A robot's forearm rides on hardened Ø13 balls without grease, and this piece is the bearing surface between ball and forearm. It is held in an aluminium seat of Ø17, 4.5 mm deep from the ball's centre plane with a 118° conical bottom, a Ø17.6 groove from 3 to 4.2 mm deep and an M4 screw hole in the middle of its back, through which a worn piece must push out. The ball presses in with up to 0.9 kN and tilts 43° either way; its neck begins 41° from the stud's axis, and in a crash the ball must be able to leave. We need 720 a year.

Acetal slides dry on hardened steel, and 0.9 kN along the rod, which only half the ball's 133 mm² carries, is 14 MPa. The outside is turned on the bar and the ball seat is milled.

The seat is exactly half a ball, with its rim flush at the centre plane. At 43° of tilt the rim comes within 47° of the stud's axis, still clear of the neck at 41°. A deeper cup would grip the ball, but it would reach the neck sooner and would not let go in a crash.

The outside is Ø17.08, a press fit. Pressing closes the seat, so it is cut 0.14 mm over the ball to leave about 0.06 mm. A Ø17.3 bead snaps into the groove, and its 15° ramp lets the screw push the cup out. The cone fits the drilled bottom, and a small flat on its tip takes the screw, with 2.1 mm of plastic behind the ball.

The model, in CadQuery:

```python
"""Cup. About the ball's centre, open toward +z."""

import math
import cadquery as cq

LEAD = 0.5  # lead-in chamfer
BALL_D = 13
CUP_D, CUP_DEPTH, CUP_POINT, CUP_BACK = 17, 4.5, 118, 3  # the seat is a full half ball, its rim flush with the holder's flat
CUP_PRESS, CUP_PLAY = 0.08, 0.14  # pressing the cup in closes its play on the ball to 0.06
CUP_BEAD, CUP_BEAD_AT, CUP_BEAD_W, CUP_RAMP = 17.3, 3.5, 0.3, 15  # a low bead keeps the cup in; its ramp lets a screw push it out


def tan(degrees):
    return math.tan(math.radians(degrees))


def cup_profile():
    """(radius, z) from the flat on its back, along the cone of its seat, up a lead-in, over the bead and down its ramp, to the rim."""
    r = (CUP_D + CUP_PRESS) / 2
    bead = [(CUP_BEAD / 2, -CUP_BEAD_AT - CUP_BEAD_W), (CUP_BEAD / 2, -CUP_BEAD_AT), (r, (CUP_BEAD / 2 - r) / tan(CUP_RAMP) - CUP_BEAD_AT)]
    return [(x, -CUP_DEPTH - (CUP_D / 2 - x) / tan(CUP_POINT / 2)) for x in (CUP_BACK / 2, CUP_D / 2 - LEAD)] + bead + [(r, 0)]


seat = (BALL_D + CUP_PLAY) / 2
profile = cup_profile()
cup = (
    cq.Workplane("XZ")
    .polyline([(0, profile[0][1]), *profile, (0, 0)])
    .close()
    .revolve(360, (0, 0, 0), (0, 1, 0))
    .cut(cq.Workplane("XY").sphere(seat))
)

result = cup
```
